- One sheet of a three-phase stepper motor's stator, 114 mm long in all. The stack is also the motor's housing.
- Rotor: 61.79 mm, 50 teeth 1.55 mm wide; radial gap about 0.1 mm. Each phase has four poles, 90° apart, with coils of like polarity.
- Coils: twelve, 36 turns of 0.95 mm wire each, wound through the slot mouths.
- Mounting bolts: M8 with 16 mm washers, on R66 at 45° + 90° steps, fitted from behind alongside the stack.
- Through the stack: four M6 screws on R56.5 at 60° + 90° steps. Into its ends: 2.9 mm pegs on R49 at 45°, 195° and 255°, and a 3 mm pin at (14, -52.5).
- End caps centre in the bore.
- Outside within 125 mm square; earth must pass from end to end.
- About 1.37 million sheets a year.

More than a million sheets a year pay for a progressive die. The strip is 0.5 mm M400-50A with bonding varnish, so 228 sheets make the stack.

Poles 90° apart are 12.5 rotor teeth apart. With like polarity, one pole needs a gap on its middle line where the next has a tooth, so poles carry four and three teeth in turn. Four at the rotor's 7.2° would span 24.5°, but 3.2 mm slot mouths leave 24.1°; they stand at 6.9° instead.

The bore is 62 mm, honed to H6 in the stack, which gives a 0.105 mm gap. Poles are 9 mm wide.

The outside is 111.5 mm square. Corner reliefs with 9 mm roots let the M8 washers in. The peg holes lie behind pole centres, where the flux divides.

Varnish insulates the faces, so four half-sheared 2.5 mm pegs press 0.25 mm into the next sheet, metal to metal, and carry the earth. One side has a shallow groove.

The part in CadQuery (millimetres):

```python
"""Stator lamination. Its edge is the body's outside."""

from math import cos, degrees, radians, sin, tan
import cadquery as cq

STACK_W, ARM_W, RELIEF_R, LIP_R = 111.5, 74.5, 9, 3.5
TIE_R = 56.5
TIE_ANGLE = 60
TIE_HOLE_D = 6.6
DOWEL_D = 3
DOWEL = (14, -52.5)
GROOVE_Y, GROOVE_W, GROOVE_DEPTH = 17.5, 2.5, 0.5
SHEET = 0.5
BORE_D = 62
POLES, POLE_ANGLE, POLE_W, SHOE_BACK, SLOT_BOTTOM, SLOT_MOUTH, SLOT_R = 12, 15, 9, 34.5, 45.5, 3.2, 0.8
POLE_TEETH = ((4, 6.9), (3, 7.2))  # teeth and their pitch in degrees, on alternate poles
TOOTH_W, TOOTH_H, TOOTH_FLANK = 1.55, 1.5, 0.3
INTERLOCK_R, INTERLOCK_D, INTERLOCK_H, INTERLOCK_FIT = 50.6, 2.5, 0.25, 0.01
PEG_R = 49
PEG_ANGLES = (45, 195, 255)
STACK_HOLE_D = 3.1
SLOT_HALF = 180 / POLES


def polar(r, angle):
    return r * cos(radians(angle)), r * sin(radians(angle))


def ring_of(r, count, start):
    return [polar(r, start + k * 360 / count) for k in range(count)]


def lean(depth, draft):
    return depth * tan(radians(draft))


def in_slot(r, t):
    """A point r along a pole and t beside it, seen from the middle of the next slot."""
    return r * cos(radians(SLOT_HALF)) + t * sin(radians(SLOT_HALF)), r * sin(radians(SLOT_HALF)) - t * cos(radians(SLOT_HALF))


TIES = ring_of(TIE_R, 4, TIE_ANGLE)
PEGS = [polar(PEG_R, a) for a in PEG_ANGLES]
INTERLOCKS = ring_of(INTERLOCK_R, 4, 0)
POLE_ANGLES = [POLE_ANGLE + k * 360 / POLES for k in range(POLES)]
SHOE_TIP = SHOE_BACK / cos(radians(SLOT_HALF)) - lean(SLOT_MOUTH / 2, SLOT_HALF)


def cross_corners(width, arm, lip, root):
    """The twelve corners of a cross, each with its radius."""
    quarter = [(width / 2, arm / 2, lip), (arm / 2, arm / 2, root), (arm / 2, width / 2, lip)]
    turns = [(1, 0), (0, 1), (-1, 0), (0, -1)]
    return [(c * x - s * y, s * x + c * y, r) for c, s in turns for x, y, r in quarter]


def rounded(corners):
    """A plate as thick as the sheet through corners (x, y, radius)."""
    plate = cq.Workplane("XY").polyline([c[:2] for c in corners]).close().extrude(SHEET)
    for x, y, r in corners:
        if r:
            plate = plate.edges(cq.selectors.NearestToPointSelector((x, y, SHEET / 2))).fillet(r)
    return plate


def body_corners():
    """The body's section, with its four corner reliefs."""
    return cross_corners(STACK_W, ARM_W, LIP_R, RELIEF_R)


def slot_corners():
    side = [(BORE_D / 2 - 1, SLOT_MOUTH / 2, 0), (SHOE_TIP, SLOT_MOUTH / 2, 0),
            (*in_slot(SHOE_BACK, POLE_W / 2), SLOT_R), (*in_slot(SLOT_BOTTOM, POLE_W / 2), SLOT_R)]
    return [*[(x, -y, r) for x, y, r in side], (SLOT_BOTTOM / cos(radians(SLOT_HALF)), 0, 0), *side[::-1]]


def tooth_gaps(radius, teeth):
    """The trapezoid between each tooth and the next, in a bore."""
    half, flank = degrees(TOOTH_W / 2 / radius), degrees(TOOTH_FLANK / radius)
    edges = zip([a + half for a in teeth], [a - half for a in (*teeth[1:], teeth[0] + 360)])
    return [[polar(radius - TOOTH_H / 2, a - flank / 2), polar(radius + TOOTH_H, a + flank),
             polar(radius + TOOTH_H, b - flank), polar(radius - TOOTH_H / 2, b + flank / 2)] for a, b in edges]


def stator_gaps():
    kinds = [POLE_TEETH[k % 2] for k in range(POLES)]
    return tooth_gaps(BORE_D / 2, [pole + (i - (n - 1) / 2) * pitch for pole, (n, pitch) in zip(POLE_ANGLES, kinds) for i in range(n)])


def groove_corners():
    x = -STACK_W / 2
    return [(x + GROOVE_DEPTH, GROOVE_Y - GROOVE_W / 4), (x + GROOVE_DEPTH, GROOVE_Y + GROOVE_W / 4), (x, GROOVE_Y + GROOVE_W / 2), (x, GROOVE_Y - GROOVE_W / 2)]


sheet = rounded(body_corners())
sheet = sheet.polyline(groove_corners()).close().cutBlind(SHEET)
sheet = sheet.cut(cq.Workplane("XY").circle(BORE_D / 2).extrude(SHEET))

slot = rounded(slot_corners())
for angle in POLE_ANGLES:
    sheet = sheet.cut(slot.rotate((0, 0, 0), (0, 0, 1), angle - SLOT_HALF))

gaps = cq.Workplane("XY")
for points in stator_gaps():
    gaps = gaps.polyline(points).close()
sheet = sheet.cut(gaps.extrude(SHEET))

sheet = (
    sheet
    .pushPoints(TIES).circle(TIE_HOLE_D / 2).cutBlind(SHEET)
    .pushPoints(PEGS).circle(STACK_HOLE_D / 2).cutBlind(SHEET)
    .pushPoints([DOWEL]).circle(DOWEL_D / 2).cutBlind(SHEET)
)

# Each half-sheared peg is pressed into the next sheet's pit. Their flanks are bare, so they also carry the earth through the stack
sheet = (
    sheet
    .pushPoints(INTERLOCKS).circle((INTERLOCK_D + INTERLOCK_FIT) / 2).extrude(SHEET + INTERLOCK_H)
    .pushPoints(INTERLOCKS).circle(INTERLOCK_D / 2).cutBlind(INTERLOCK_H)
)

result = sheet
```
